Customers bolt their antennas to this plate, the top of a three-axis positioner. Datum: the underside, where it meets the spindle's hub, and the spindle's axis.

The hub is 58 mm across. It has six M6 threads on a 44 mm circle, a 4 mm dowel on the same circle midway between two of them, standing 6 mm up, and a 30 mm spigot 5 mm high.

On top come existing fixtures: a 30 mm centring spigot, 4 mm long, and M6 screws on circles of 100, 160 and 220 mm, four on each, all at 45° to the plate's main axes. Fixtures lie flat across the middle, so nothing may stand proud.

The load is 10 kg, centred 100 mm above the top face, in any position from upright to 10° below level, with up to 40 N·m of twist. Laboratory air. 40 a year.

The two spigots settle the thickness. Both use the same 30 mm bore, the hub's from below and the fixture's from above: 5 + 4 = 9 mm, so I take 10 mm ground plate. It also gives the M6 fixture threads their full 10 mm.

The plate is 240 mm across, which leaves 7 mm outside the threads of the largest circle. The hub's screws are sunk 6.4 mm, so their heads lie below the face with 3.6 mm of metal under them. The dowel's hole is blind, 7 mm deep from below, and leaves the top unbroken.

Four curved slots, 14 mm wide, save 0.15 kg at the far end of the arm. They keep away from the threads at 45°. Four 15 mm holes lie on the cross axis.

6061-T6 is light and holds threads well. Milling cuts the bore and all hole patterns true to each other.

The part in build123d (millimetres):

```python
"""Load plate."""

import math
from build123d import *

def polar(radius, angle):
    return radius * math.cos(math.radians(angle)), radius * math.sin(math.radians(angle))


def circle(diameter, count, start=0):
    return [polar(diameter / 2, start + 360 * k / count) for k in range(count)]


PITCH = {2: 0.4, 3: 0.5, 4: 0.7, 5: 0.8, 6: 1, 8: 1.25}
CLEAR = {2: 2.4, 3: 3.4, 4: 4.5, 5: 5.5, 6: 6.6, 8: 9}
COUNTERBORE = {4: (8, 4.4), 5: (9.5, 5.4), 6: (11, 6.4)}
lead_in = 0.5
plate_d = 240
plate_t = 10
plate_bore = 30
hub_screws = circle(44, 6)
hub_dowel = [polar(22, 30)]
plate_opening, plate_openings = 15, circle(144, 2) + circle(210, 2)
plate_slot_w, plate_slot_radii, plate_slot_span = 14, (72, 100), 60
plate_threads = [p for d in (100, 160, 220) for p in circle(d, 4, 45)]
DOWN = (Align.CENTER, Align.CENTER, Align.MAX)


def on_top(points, z):
    return [Pos(x, y, z) for x, y in points]


def on_bottom(points, z):
    return [Pos(x, y, z) * Rot(180, 0, 0) for x, y in points]


def drill(places, d, depth):
    with Locations(*places):
        Cylinder(d / 2, depth, align=DOWN, mode=Mode.SUBTRACT)


def tap(places, m, depth):
    """A thread, with its core hole two pitches deeper."""
    drill(places, m, depth)
    drill(places, m - PITCH[m], depth + 2 * PITCH[m])


def counterbore(places, m, depth, sink=None):
    drill(places, CLEAR[m], depth)
    drill(places, COUNTERBORE[m][0], sink or COUNTERBORE[m][1])


def seat(places, d, depth):
    """A bore that fits, with its lead-in."""
    drill(places, d, depth)
    with Locations(*places):
        Cone(d / 2, d / 2 + lead_in, lead_in, align=DOWN, mode=Mode.SUBTRACT)


def profile(steps, inside=False):
    """(radius, z) along a turned face given as (diameter, from, to), every outer corner chamfered."""
    way, points = -1 if inside else 1, []
    for k, (d, z0, z1) in enumerate(steps):
        drops = [way * (d - steps[j][0]) / 2 if 0 <= j < len(steps) else 2 * lead_in for j in (k - 1, k + 1)]
        a, b = [min(lead_in, drop / 2, (z1 - z0) / 3) if drop > 0 else 0 for drop in drops]
        points += [(d / 2 - way * a, z0), (d / 2, z0 + a)] if a else [(d / 2, z0)]
        points += [(d / 2, z1 - b), (d / 2 - way * b, z1)] if b else [(d / 2, z1)]
    return points


def half_section(outside, inside=None):
    back = profile(inside, True)[::-1] if inside else [(0, outside[-1][2]), (0, outside[0][1])]
    with BuildSketch(Plane.XZ) as section:
        Polygon(*profile(outside), *back, align=None)
    return section.sketch


def arc_slots(radii, angles, span, width):
    with BuildSketch() as slots:
        for radius in radii:
            for angle in angles:
                SlotArc(Edge.make_circle(radius, start_angle=angle - span / 2, end_angle=angle + span / 2), width)
    return slots.sketch


def plate_slots():
    return arc_slots(plate_slot_radii, (90, 270), plate_slot_span, plate_slot_w)


with BuildPart() as part:
    revolve(half_section([(plate_d, 0, plate_t)], [(plate_bore, 0, plate_t)]), Axis.Z)
    extrude(plate_slots(), plate_t, dir=(0, 0, 1), mode=Mode.SUBTRACT)
    drill(on_top(plate_openings, plate_t), plate_opening, plate_t)
    tap(on_top(plate_threads, plate_t), 6, plate_t)
    counterbore(on_top(hub_screws, plate_t), 6, plate_t)
    seat(on_bottom(hub_dowel, 0), 4, 7)

result = part.part
```
